A server's pins sit in J-shaped slots whose feet point rearward. Something must keep the server from sliding forward out of the feet, let it drop in unaided, and give way to a finger.

The part turns on a 4 mm pin, 0.1 mm behind the slotted web, which is 1 mm thick. From that pivot, the second pin's centre comes down at 19 mm to the rear and then moves back to 23.6 mm, at the pivot's height; its head is 7 mm across and lies in the same plane as the part. A window in the web can stop a peg 9 mm behind the pivot and 1.9 mm above it, over a 16 degree swing. A spring tip pushes down 7 mm ahead of the pivot, 1.6 mm below its centre.

On the side away from the server there is 2.6 mm below the part's underside before a plastic guide that it must pass in both directions.

Stopping the server puts about 100 N on it. 200,000 a year.

The 100 N comes from the pin's head pushing forward, so I put a strut straight between head and pivot. It is 2.5 mm wide and 1.5 mm thick, which gives 27 MPa, and the push runs almost through the pivot, so it hardly turns the catch.

The strut ends 19.9 mm behind the pivot. A seated head begins at 20.1 mm, which leaves 0.2 mm for the strut to spring up. While the pin comes down, its head lands on the strut's upper edge and pushes it out of the way.

A flange bent away from the server, 9 mm long, is the finger's grip. It reaches 2.3 mm below the underside, close to the guide, so both its ends have ramps 2 mm long that lift it over if play lets it sag.

The peg that ends the swing is half sheared from the sheet, 0.9 mm high, and so costs no extra piece. The catch is DC01 from a progressive die, case hardened against the rubbing head and zinc plated.

CAD program (CadQuery, mm):

```python
"""Server catch. The second pin's head pushes its strut down, and the strut springs up before the head as that enters the foot.
A finger pushes the grip down while the server is drawn forward; the head then holds the catch open for the lift.
The origin is on the pivot's axis, at the underside; in the rack +x is down, +y to the rear and +z toward the server."""

from math import cos, radians, sin
import cadquery as cq

T, R, RACE = 1, 0.8, 1.27
WRAP = 35
BEND = R + T / 2
REACH = RACE + T / 2 + BEND
SIN, COS = sin(radians(WRAP)), cos(radians(WRAP))
OUTER_X = 16.1
INNER_X = OUTER_X - 2 * REACH * COS
INNER_Z = 3.2
J_SLOTS = (39, 215, 389, 579)
J_FOOT = 4.6
PIN_HEAD = 7
LEAD_IN = (2, 0.6)  # length and rise of the ramps on what passes the front guide
LEVER_T = 1.5
LEVER_R = 0.75
PIVOT_D = 4
BOSS = 4.2
FLANGE = 1.55  # straight part of the grip, past its bend
LATCH_WIRE = (1.5, 18, 8)
SPRING_ARM = 7
CATCH_AT = (0, 196)
CATCH_PEG = (-1.9, 9, 3.6)
PEG_RISE = 0.9
CATCH_GRIP = (6, 15)

INNER_SLOPE = (INNER_Z - REACH * SIN - BEND) / COS
INNER_WEB = INNER_X - REACH * COS + INNER_SLOPE * SIN


def hairpin_run(d, leg, flare):
    """Half of a wire spring, from the back of its loop: bends as (angle, centre-line radius), then the leg."""
    return [(-120, (PIVOT_D + d) / 2 + 0.15), (30 + flare, 2), leg]


def hairpin_tip(*sizes):
    """Distance of the leg's tip from the spring's middle line."""
    (turn, loop), (back, neck), leg = hairpin_run(*sizes)
    heading = radians(turn + back)
    return (loop + neck) * sin(radians(-turn)) + neck * sin(heading) + leg * cos(heading)


SPRING_HALF, SPRING_SEAT = hairpin_tip(*LATCH_WIRE) + LATCH_WIRE[0] / 2, -INNER_WEB - R  # half the spring's width over its tips; the seat of its fixed leg, from the pivot
SPRING_EDGE = SPRING_SEAT + 2 * SPRING_HALF


def lead_ins(ends, low, half):
    """Ramps at both ends of an underside, which lift it over the front guide either way."""
    long, rise = LEAD_IN
    ramps = cq.Workplane("YZ")
    for y, way in zip(ends, (1, -1)):
        ramps = ramps.polyline([(y + way * long, low), (y, low), (y, low + rise)]).close()
    return ramps.extrude(half, both=True)


def spring_tail(edge):
    """Outline ahead of the pivot: the spring's tip bears on a slanted edge, well short of its end."""
    return [(-BOSS, 2), (-BOSS, -BOSS), (SPRING_EDGE - 0.7, -BOSS), (SPRING_EDGE + 1, -SPRING_ARM - 4), (edge, -SPRING_ARM - 4), (edge, 2)]


strut, root, (x, y, d) = J_SLOTS[1] + J_FOOT - PIN_HEAD / 2 - 0.2 - CATCH_AT[1], 1.5, CATCH_PEG

plate = (
    cq.Workplane("XY")
    .polyline(spring_tail(5) + [(root, 4.4), (root, strut - 0.1), (-1, strut), (-1, 15), (-5.3, 12), (-5.3, 5)])
    .close()
    .extrude(LEVER_T)
    .edges("|Z")
    .filter(lambda e: e.Center().y < strut - 1)
    .fillet(0.8)
    .cut(cq.Workplane("XY").circle(PIVOT_D / 2 + 0.1).extrude(LEVER_T))
)

low, outer, mid = -LEVER_R - FLANGE, LEVER_R + LEVER_T, sin(radians(45))
grip = (
    cq.Workplane("XZ", origin=(0, CATCH_GRIP[1], 0))
    .moveTo(root, LEVER_T)
    .threePointArc((root + outer * mid, -LEVER_R + outer * mid), (root + outer, -LEVER_R))
    .lineTo(root + outer, low)
    .lineTo(root + LEVER_R, low)
    .lineTo(root + LEVER_R, -LEVER_R)
    .threePointArc((root + LEVER_R * mid, -LEVER_R + LEVER_R * mid), (root, 0))
    .close()
    .extrude(CATCH_GRIP[1] - CATCH_GRIP[0])
    .cut(lead_ins(CATCH_GRIP, low, BOSS))
)

dent = cq.Workplane("XY", origin=(x, y, 0)).circle(d / 2).extrude(PEG_RISE)
peg = cq.Workplane("XY", origin=(x, y, LEVER_T)).circle(d / 2).extrude(PEG_RISE)

result = plate.union(grip).cut(dent).union(peg)
```
